- Part: forearm housing of a 500 kg robot, from elbow axis A3 to the wrist.
- Datum: A3 axis at the middle plane; x to the wrist, y to the motor side, z up.
- A3 gear unit: seat at y −175, body 356 mm, 24 M12 on 384 mm, in oil.
- A3 motor: face at y 95, pilot 180 mm, four M12 on 215 mm.
- Wrist gear unit: seat at x 620, z −55, body 236 mm, 20 M10 on 262 mm, in oil.
- Three wrist motors at x −293, pilot 130 mm, M10 on 165 mm: one at z −55, two 155.7 mm above and below it, which need ±3 mm to tension belts. The belt room stays dry.
- Two 63 mm stop buffers, 262 mm from A3 at y −182, 124 kN each.
- Bending at x 500: 6.8 kNm.
- Shafts: the A3 pinion runs in a 75 mm bearing and seal at y −90. A 50 mm tube at z −55 turns the wrist gear unit, in an 80 mm bearing at x −214 and a 68 mm seal at x 552.
- Mass is critical: the shoulder drive is rated 11.1 kNm, and has to hold 10.5 with the load in front and 11.3 with it overhead behind.
- Quantity: 600 yearly.

Mass decides the material. Iron would weigh 2.6 times as much, and the shoulder is already 0.2 kNm short with the load overhead behind, so this is a cored sand casting in A356-T6.

It is a closed shell with a 17 mm wall. The section runs from nearly a box at the motor end, which holds three motors in a column, to a 282 mm round at the front. There 6.8 kNm on a modulus of 8.8 × 10⁵ mm³ gives 8 MPa.

A cast floor behind the A3 gear unit and a bulkhead before the wrist unit part the two oil baths from the belt room. Both have seats for shaft seals. With the arm level, oil that gets past them gathers at the motor end, on a floor about 40 mm below the lower belt. The belt room's plug is there, at x −244, under a small sump, and drains the room with the arm level. At x 236 a plug would lie 86 mm above that floor, and oil would reach the lower belt before the plug.

The outer motor seats are oblong by 3 mm each way, so sliding the motor tensions its belt.

A buffer's 124 kN should not go straight into a 17 mm wall. Each one bears on a plate about 50 mm thick, backed by a rib that runs into the elbow's ring. These heavy places need risers and chills. Two milled flats at the motor end, 172 mm apart, give the vises a grip. The flat on the −y side runs into the 48 mm belt opening. It would cut 11 mm off the rear of a boss there, so a cap could not seal and water would get into the belt room. So the opening has no boss, and its whole rim is faced to y −86, level with the flat, 62 mm across. This leaves about 8 mm of wall at the rim's front edge.

CAD program (build123d, mm):

```python
"""Forearm."""

import math
from bisect import bisect
from collections import namedtuple
from functools import cache
from itertools import accumulate
from build123d import *

DROP = 55
LIMITS = {"A1": (-185, 185), "A2": (-130, 20), "A3": (-100, 144), "A4": (-350, 350), "A5": (-120, 120), "A6": (-350, 350)}
DRAFT = math.tan(math.radians(1.5))
STOCK = 3  # left on cast faces that are milled


def facing(origin, axis, across=None):
    """A plane at origin whose normal is axis."""
    return Plane(origin, x_dir=across or ((0, 1, 0) if abs(axis[0]) > 0.9 else (1, 0, 0)), z_dir=axis)


def polar(radius, angle, centre=(0, 0)):
    return centre[0] + radius * math.cos(math.radians(angle)), centre[1] + radius * math.sin(math.radians(angle))


def ring(radius, count, first=0):
    return [polar(radius, first + 360 * k / count) for k in range(count)]


def box(u0, u1, v0, v1, *radius):
    """The corners of a rectangle."""
    return [(u0, v0, *radius), (u1, v0, *radius), (u1, v1, *radius), (u0, v1, *radius)]


X, Y, Z, BACK, RIGHT, DOWN = (1, 0, 0), (0, 1, 0), (0, 0, 1), (-1, 0, 0), (0, -1, 0), (0, 0, -1)
SIDE = Plane.XZ  # outlines seen from the link arm's side; heights on it count toward -y
PITCH = {3: 0.5, 4: 0.7, 6: 1, 8: 1.25, 10: 1.5, 12: 1.75, 14: 2, 16: 2, 24: 3}
Hole = namedtuple("Hole", "on d depth thread flat reamed", defaults=(0, False, False))  # on: its mouth, facing out; thread: depth tapped
Bolts = namedtuple("Bolts", "on spots size length grip")  # on: the face under the heads
Seat = namedtuple("Seat", "on radius bore depth height", defaults=(0, 0, STOCK + 1))  # a machined face with a chamfered bore


def spot(on, u=0, v=0, height=0):
    return Plane(on.from_local_coords((u, v, height)), x_dir=on.x_dir, z_dir=on.z_dir)


def carried(bolts, on):
    """A unit's bolts, in the frame of the link that carries the unit."""
    return bolts._replace(on=Plane(on.location * bolts.on.location))


def thread(on, size, depth):
    return Hole(on, size, depth + 2 * PITCH[size], depth)


def tapped(bolts, through=0):
    depth = (through or bolts.length - bolts.grip) + 2 * PITCH[bolts.size]
    return [thread(spot(bolts.on, *s, -bolts.grip), bolts.size, depth) for s in bolts.spots]


def reaming(hole):
    return 0 if not hole.reamed else 0.2 if hole.d <= 13 else 0.5


def swung(on, angle):
    return Plane(on.location * Rot(0, 0, angle))


Buffer = namedtuple("Buffer", "d h stud")
ARM_BUFFER = Buffer(63, 40, 12)
BUFFER_STUD_L = 12
OVERRUN = 1.5  # degrees from the controller's limit to the buffer
GAUGE_THREAD = 12
LONG_GAUGE = 36
GAUGE_ARM_T = 6
GAUGE_ARM_BOLTS = Bolts(Plane.XY, [(-60, 0), (-75, 0)], 6, 16, GAUGE_ARM_T)


def abutment(on, radius, angle, sense, offset):
    """The face under a buffer, offset beyond the radius at angle; sense is +1 for a striker that comes anticlockwise."""
    side = swung(on, angle)
    return Plane(side.from_local_coords((radius, sense * offset, 0)), x_dir=side.x_dir, z_dir=side.y_dir * -sense)


def buffer_threads(buffer, seats):
    return [thread(on, buffer.stud, BUFFER_STUD_L + 3) for on in seats]


def gauge_thread(on, wall=LONG_GAUGE):
    return thread(on, GAUGE_THREAD, wall + 4)


Reducer = namedtuple("Reducer", "ratio kg flange_r body_r carrier_r length top seat spigot_r spigot_h input_r case_bolts carrier_bolts rated")
Motor = namedtuple("Motor", "size length pilot shaft bolts kg stall peak")


def level(z):
    return Plane.XY.offset(z)


def groups(radius, count, step):
    """Three groups of bolts, one over each post of a carrier."""
    return [polar(radius, post + step * (k - (count - 1) / 2)) for post in (60, 180, 300) for k in range(count)]


A3_GEAR = Reducer(273, 135, 205, 178, 155, 192, 80, 110, 60, 8, 22.5, Bolts(level(-80), ring(192, 24, 7.5), 12, 60, 30),
    Bolts(level(36), ring(128, 24, 7.5), 16, 60, 36), 10800)
A4_GEAR = Reducer(161, 30, 143, 118, 102, 100, 25, 40, 40, 5, 31, Bolts(level(-25), ring(131, 20, 9), 10, 40, 15),
    Bolts(facing((0, 0, -84), DOWN), groups(72, 3, 18), 14, 110, 84), 3600)
MAIN_MOTOR = Motor(184, 290, 180, 32, Bolts(facing((0, 0, -16), DOWN), ring(107.5, 4, 45), 12, 35, 16), 43, 48, 150)  # IEC flange FF215
WRIST_MOTOR = Motor(144, 210, 130, 20, Bolts(facing((0, 0, -15), DOWN), ring(82.5, 4, 45), 10, 35, 15), 20, 20, 60)  # IEC flange FF165 with slots, hollow shaft
BELT_PITCH = 8
CORD_HEIGHT = 0.686
BELT_T = 2.2
SMALL_Z = 22
LARGE_Z = 30
ROLLER_R = 35
SMALL_R, LARGE_R = (round(teeth * BELT_PITCH / math.tau - CORD_HEIGHT, 2) for teeth in (SMALL_Z, LARGE_Z))
BELTS = {"Motor": 520, "A5": 784, "A6": 640}


def pulleys(span, roller=None):
    """Centre and radius of each wheel that a belt's toothed side runs round, anticlockwise; a roller on its back counts negative."""
    return [((0, 0), LARGE_R), *([(roller, -ROLLER_R - BELT_T)] if roller else []), ((-span, 0), SMALL_R)]


def wraps(wheels, height):
    """Centre, radius, first angle and sweep of the belt on each wheel, at a height over the pulleys' tips."""
    leaves = [math.degrees(math.atan2(b[1] - a[1], b[0] - a[0]) - math.acos((ra - rb) / math.dist(a, b))) for (a, ra), (b, rb) in zip(wheels, wheels[1:] + wheels)]
    return [(centre, r + height, leaves[k - 1], (leaves[k] - leaves[k - 1]) % math.copysign(360, r)) for k, (centre, r) in enumerate(wheels)]


def cord_length(wheels):
    arcs = wraps(wheels, CORD_HEIGHT)
    return sum(r * math.radians(sweep) + math.dist(polar(r, a + sweep, c), polar(r1, a1, c1)) for (c, r, a, sweep), (c1, r1, a1, _) in zip(arcs, arcs[1:] + arcs))


def fitted(wheels_at, length, slack, tight):
    """The setting, between a slack and a tight one, at which a belt of this length is taut."""
    while abs(tight - slack) > 1e-4:
        middle = (slack + tight) / 2
        slack, tight = (middle, tight) if cord_length(wheels_at(middle)) < length else (slack, middle)
    return round(tight, 2)


CONDUIT_D = 50
BUNDLE_D = 29
A3_FACE = 285
STOP_R = 262
LUG_HALF = 35
FORE_ROWS = [(-296, -300, 190, -88, 88, 7), (-215, -298, 188, -95, 91, 6), (-120, -270, 184, -112, 97, 5), (0, -238, 174, -128, 105, 4.4),
             (120, -217, 155, -134, 115, 3.8), (240, -204, 131, -136, 127, 3), (370, -198, 105, -139, 137, 2.3), (500, -196, 86, -141, 141, 2)]
FORE_WALL, FORE_BACK, FORE_R, ELBOW_R, A4_X = 17, -293, 143, 210, 660
FORE_AXIS = facing((0, 0, -DROP), X)
FORE_A3_SEAT = Seat(SIDE.offset(A3_FACE - A3_GEAR.seat), 213, 2 * A3_GEAR.body_r, 18)
PINION_SEAT = Seat(SIDE.offset(90), 50, 75, 24)
FORE_A4_SEAT = Seat(FORE_AXIS.offset(A4_X - A4_GEAR.seat), FORE_R + 2, 2 * A4_GEAR.body_r, 18)
A3_MOTOR_SEAT = Seat(facing((0, 95, 0), Y), 129, MAIN_MOTOR.pilot, 27, 26)
MOTOR_PITCH = fitted(pulleys, BELTS["Motor"], 140, 170)
FLAT_HALF, FLAT_L = 86, 40
BELT_SETTING = 3  # the outer motors slide this far each way in oblong seats and slots, to take their belts on and tension them
WRIST_MOTOR_SEATS = [Seat(facing((FORE_BACK, 0, -DROP + k * MOTOR_PITCH), BACK), 68, WRIST_MOTOR.pilot, 5 if k else 12) for k in (1, -1, 0)]  # A4, A5, A6
MOTOR_BORES = [*(seat._replace(on=spot(seat.on, 0, side * BELT_SETTING)) for seat in WRIST_MOTOR_SEATS[:2] for side in (-1, 1)), WRIST_MOTOR_SEATS[2]]
BELT_CAP = facing((-244, -FLAT_HALF, -DROP), RIGHT)  # a key reaches the tube pulleys' set screws through it, and a gauge the belts
BELT_CAP_SEAT = Seat(BELT_CAP, 31, height=12)  # faced through the skin, level with the vises' flat, so that the cap seals all round
BRIDGE_SEAT = Seat(facing((-214, 0, -DROP), BACK), 46, 80, 16)  # carries the outer wrist tube
BULKHEAD_SEAT = Seat(FORE_AXIS.offset(552), 42, 68, 9)  # closes the A4 oil bath
A3_STRIKES, A3_ABUTMENT = [(LIMITS["A3"][1] - 180 + OVERRUN, 1), (LIMITS["A3"][0] + 180 - OVERRUN, -1)], LUG_HALF + ARM_BUFFER.h
A3_STOPS = [abutment(SIDE.offset(182), STOP_R, *strike, A3_ABUTMENT) for strike in A3_STRIKES]
A3_RIB = [(200, 25), (228, A3_ABUTMENT), (296, A3_ABUTMENT), (296, 140, 30), (30, 205)]
A3_PLATE = [(170, A3_ABUTMENT), (296, A3_ABUTMENT), (296, 120, 16), (150, 140)]
A3_RIB_FOOT, A3_RIB_TOP, A3_PLATE_TOP = 124, 171, 216
RIM_R, RIM_FACE = 284, 142
FORE_CAP = facing((299, 138, -58), Y)
ARCH_HOLDER = facing((310, -70, 140), Z)
TOP_HOLDER = facing((40, 45, 178), Z, Y)
SIDE_HOLDER = facing((-185, 100, 60), Y)
A3_GAUGE, A4_GAUGE = facing((0, LONG_GAUGE - RIM_FACE, -STOP_R), Y), facing((A4_X + 12, 0, -DROP - FORE_R - 3 - GAUGE_ARM_T), DOWN)
LEAK_PLUG = thread(facing((-244, 0, -308), DOWN), 16, 31)  # drains the dry belt room at its low point, with the arm level
LEAK_WALL = 15  # under a cored sump, which keeps the plug's boss as thin as the wall
FORE_PLUG = thread(facing((-150, -142, 150), (-1, 0, 1), Y), 16, 36)
A4_PLUG = thread(facing((572, 0, -DROP - FORE_R - 2), DOWN), 16, 27)  # fills and drains the A4 oil bath


def outline(corners):
    """A closed wire through corners (u, v), or (u, v, radius) where they are rounded."""
    points, runs = [Vector(*c[:2]) for c in corners], []
    for k, (corner, p) in enumerate(zip(corners, points)):
        if len(corner) < 3:
            runs.append([p])
            continue
        a, b = (points[k - 1] - p).normalized(), (points[(k + 1) % len(points)] - p).normalized()
        half = math.acos(a.dot(b)) / 2
        leg, sag = corner[2] / math.tan(half), corner[2] / math.sin(half) - corner[2]
        runs.append([p + a * leg, p + (a + b).normalized() * sag, p + b * leg])
    edges = []
    for run, after in zip(runs, runs[1:] + runs[:1]):
        if len(run) == 3:
            edges.append(Edge.make_three_point_arc(*run))
        if (after[0] - run[-1]).length > 1e-6:
            edges.append(Edge.make_line(run[-1], after[0]))
    return Wire(edges)


def slab(corners, low, high, on=Plane.XY, mode=Mode.ADD):
    """Extrudes an outline from low to high along the plane's normal."""
    return extrude(on.offset(low) * Face(outline(corners)), high - low, dir=on.z_dir, mode=mode)


def turned(profile, on=Plane.XY, mode=Mode.ADD):
    """Revolves a profile (radius, height) about the plane's normal."""
    return revolve(on * (Plane.XZ * Face(outline(profile))), Axis(on.origin, on.z_dir), mode=mode)


def lofted(wires, mode=Mode.ADD, ruled=False):
    return add(Solid.make_loft(wires, ruled), mode=mode)


def full_oval(u0, u1, v0, v1, fullness):
    """A section between an ellipse (fullness 2) and a box, widest at v = 0 and drafted from there."""
    middle, half, edges = (u0 + u1) / 2, (u1 - u0) / 2, []
    for high in (v1, v0):
        lean, fine = DRAFT * abs(high), []
        for k in range(401):
            cos, rise = math.cos(k * math.pi / 400), math.sin(k * math.pi / 400) ** (2 / fullness) if k < 400 else 0
            fine.append(Vector(middle + (half - lean * rise) * math.copysign(abs(cos) ** (2 / fullness), cos), high * rise))
        run = [0, *accumulate((b - a).length for a, b in zip(fine, fine[1:]))]
        spots = [(bisect(run, s := run[-1] * k / 14) - 1, s) for k in range(1, 14)]
        points = [fine[0], *(fine[i] + (fine[i + 1] - fine[i]) * ((s - run[i]) / (run[i + 1] - run[i])) for i, s in spots), fine[-1]]
        ways = [Vector(-lean, way * high).normalized() * (run[-1] / 14) for way in (1, -1)]
        edges.append(Edge.make_spline(points, ways, parameters=list(range(15)), scale=False))
    return Wire(edges)


def post(on, radius, low, high, mode=Mode.ADD):
    return turned(box(0, radius, low, high), on, mode)


def boss(on, radius, depth):
    """A cast boss that widens from its face down into the wall."""
    return turned([(0, 0), (radius, 0, 2), (radius + depth / 5, -depth), (0, -depth)], on)


def pad(on, u0, u1, half, depth):
    """A cast pad that widens from its face down into the wall."""
    return lofted([on.offset(-z) * outline(box(u0 - z / 5, u1 + z / 5, -half - z / 5, half + z / 5, 4)) for z in (0, depth)], ruled=True)


def machined(*seats, chamfer=1):
    for s in seats:
        r = s.bore / 2
        mouth = [(r + chamfer, 0), (r, -chamfer)] if chamfer else [(r, 0)]
        turned([(0, s.height), (s.radius, s.height), (s.radius, 0), *([*mouth, (r, -s.depth), (0, -s.depth)] if r else [(0, 0)])], s.on, Mode.SUBTRACT)


def drilled(holes):
    tools = []
    for h in holes:
        r = (h.d - PITCH[h.d] if h.thread else h.d - reaming(h)) / 2
        mouth = [(h.d / 2, 0.5), *([(h.d / 2, -h.thread), (r, -h.thread)] if h.thread else [(h.d / 2, -h.depth)] if h.reamed else [])]
        profile = [(0, 0.5), *mouth, (r, -h.depth), (0, -h.depth - (0 if h.flat else 0.6 * r))]
        tools.append(h.on * Solid.revolve(Plane.XZ * Face(outline(profile)), 360, Axis.Z))
    add(tools, mode=Mode.SUBTRACT)


def holder_bolts(on, d=CONDUIT_D):
    return Bolts(on.offset(8), [(-d / 2 - 12, 0), (d / 2 + 12, 0)], 6, 20, 8)


def fore_section(x, bottom, top, right, left, fullness, wall=0):
    return Plane((x, 0, 0), x_dir=Z, z_dir=BACK) * full_oval(bottom + wall, top - wall, right + wall, left - wall, fullness)


def fore_room():
    with BuildPart(mode=Mode.PRIVATE) as room:
        lofted([fore_section(*row, FORE_WALL) for row in [(FORE_BACK + 20, *FORE_ROWS[0][1:]), *FORE_ROWS[1:-1], (505, *FORE_ROWS[-1][1:])]])
        slab(box(-150, 150, -62, 62), -22, -2, BRIDGE_SEAT.on, Mode.SUBTRACT)
        post(A3_MOTOR_SEAT.on, 146, -26, 40, Mode.SUBTRACT)
    return room.part


@cache
def forearm_casting():
    face, r3, front, r4 = A3_FACE - A3_GEAR.seat + STOCK, A3_GEAR.body_r, A4_X - A4_GEAR.seat + STOCK, A4_GEAR.body_r
    with BuildPart() as arm:
        lofted([fore_section(*row) for row in FORE_ROWS])
        turned([(0, 492), (FORE_R - 4, 492), (FORE_R, 497), (FORE_R, front), (0, front)], FORE_AXIS)
        turned([(0, 55), (150, 55), (ELBOW_R, 122, 20), (ELBOW_R, face), (0, face)], SIDE)
        boss(A3_MOTOR_SEAT.on.offset(STOCK), 126, 40)
        boss(FORE_CAP, 62, 25)
        for holder, half in ((ARCH_HOLDER, 48), (TOP_HOLDER, 40), (SIDE_HOLDER, 40)):
            lofted([holder.offset(z) * outline(box(-half - k, half + k, -18 - k, 18 + k, 10)) for z, k in ((0, 0), (-62, 6))], ruled=True)
        boss(LEAK_PLUG.on, 16, 14)
        pad(A4_GAUGE.offset(-GAUGE_ARM_T), -84, -53, 12, 8)
        boss(A4_PLUG.on, 18, 8)
        add(fore_room(), mode=Mode.SUBTRACT)
        # floor of the A3 oil bath, a rib and a plate behind each buffer, the rim with the gauge, and bearing hubs
        turned([(0, 72), (158, 72), (190, 108), (190, 125), (0, 125)], SIDE)
        for angle, sense in A3_STRIKES:
            for corners, top in ((A3_RIB, A3_RIB_TOP), (A3_PLATE, A3_PLATE_TOP)):
                slab([(u, sense * v, *radius) for u, v, *radius in corners], A3_RIB_FOOT, top, swung(SIDE, angle))
        post(SIDE, FORE_A3_SEAT.radius + 3, face, 220, Mode.SUBTRACT)
        bends = [(*polar(RIM_R / math.cos(math.radians(20)), a), RIM_R - 40) for a in (-38, -78)]
        slab([polar(195, -16), polar(RIM_R, -16), *bends, (*polar(RIM_R, -100), 20), polar(195, -125), polar(195, -70)], RIM_FACE - 16, RIM_FACE, SIDE)
        boss(A3_GAUGE, 14, 24)
        boss(FORE_PLUG.on, 18, 10)
        turned([(0, 88), (153, 88, 6), (153, 118), (r3 + 4, 118, 3), (r3 + 4, face - 24), (r3 - STOCK, face - 18), (r3 - STOCK, 200), (0, 200)], SIDE, Mode.SUBTRACT)
        post(PINION_SEAT.on, 48, -30, STOCK)
        post(PINION_SEAT.on, 33, -40, 10, Mode.SUBTRACT)
        post(BRIDGE_SEAT.on, 45, -10, STOCK)
        post(BRIDGE_SEAT.on, 36, -30, 10, Mode.SUBTRACT)
        # cored openings
        turned([(0, 500), (r4 + 4, 500), (r4 + 4, 537, 8), (30, 537), (30, 555), (40, 555), (40, 550), (r4 + 4, 550, 6), (r4 + 4, front - 24),
            (r4 - STOCK, front - 18), (r4 - STOCK, 700), (0, 700)], FORE_AXIS, Mode.SUBTRACT)
        post(A3_MOTOR_SEAT.on, A3_MOTOR_SEAT.bore / 2 - STOCK, -30, 40, Mode.SUBTRACT)
        post(A3_MOTOR_SEAT.on, A3_MOTOR_SEAT.radius - 2 * STOCK, STOCK, 40, Mode.SUBTRACT)
        post(FORE_CAP, 45, -40, 5, Mode.SUBTRACT)
        post(BELT_CAP, 24, -30, 12, Mode.SUBTRACT)
        turned([(0, -LEAK_WALL), (9, -LEAK_WALL, 3), (22, -2 * LEAK_WALL), (0, -2 * LEAK_WALL)], LEAK_PLUG.on, Mode.SUBTRACT)
        for seat in WRIST_MOTOR_SEATS:
            post(seat.on, 56, -21, 10, Mode.SUBTRACT)
    return arm.part


def motor_plane(seat, across):
    return facing(seat.on.origin, tuple(-seat.on.z_dir), across)


A3_MOTOR, WRIST_MOTORS = motor_plane(A3_MOTOR_SEAT, BACK), [motor_plane(seat, Y) for seat in WRIST_MOTOR_SEATS]
FORE_HOLES = [*tapped(carried(A3_GEAR.case_bolts, SIDE.offset(A3_FACE))), *tapped(carried(A4_GEAR.case_bolts, FORE_AXIS.offset(A4_X))),
              *tapped(carried(MAIN_MOTOR.bolts, A3_MOTOR), 26), *(h for on in WRIST_MOTORS for h in tapped(carried(WRIST_MOTOR.bolts, on))),
              *tapped(holder_bolts(ARCH_HOLDER)), *tapped(holder_bolts(TOP_HOLDER, BUNDLE_D)), *tapped(holder_bolts(SIDE_HOLDER, BUNDLE_D)),
              *buffer_threads(ARM_BUFFER, A3_STOPS), gauge_thread(A3_GAUGE), *tapped(carried(GAUGE_ARM_BOLTS, A4_GAUGE)), FORE_PLUG, A4_PLUG, LEAK_PLUG]
END_FLATS = box(-270, 270, -FLAT_HALF, FLAT_HALF)  # the vises grip the motor end by two milled flats
MOTOR_END = facing(WRIST_MOTOR_SEATS[2].on.origin, BACK, Z)

with BuildPart() as arm:
    add(forearm_casting())
    post(MOTOR_END, 300, 0, 10, Mode.SUBTRACT)
    for side in (-1, 1):
        slab(END_FLATS, -FLAT_L, 0, spot(MOTOR_END, 0, 2 * side * FLAT_HALF), Mode.SUBTRACT)
    machined(FORE_A3_SEAT, PINION_SEAT, FORE_A4_SEAT, A3_MOTOR_SEAT, BRIDGE_SEAT, BULKHEAD_SEAT, BELT_CAP_SEAT, *MOTOR_BORES)
    drilled(FORE_HOLES)

result = arm.part
```
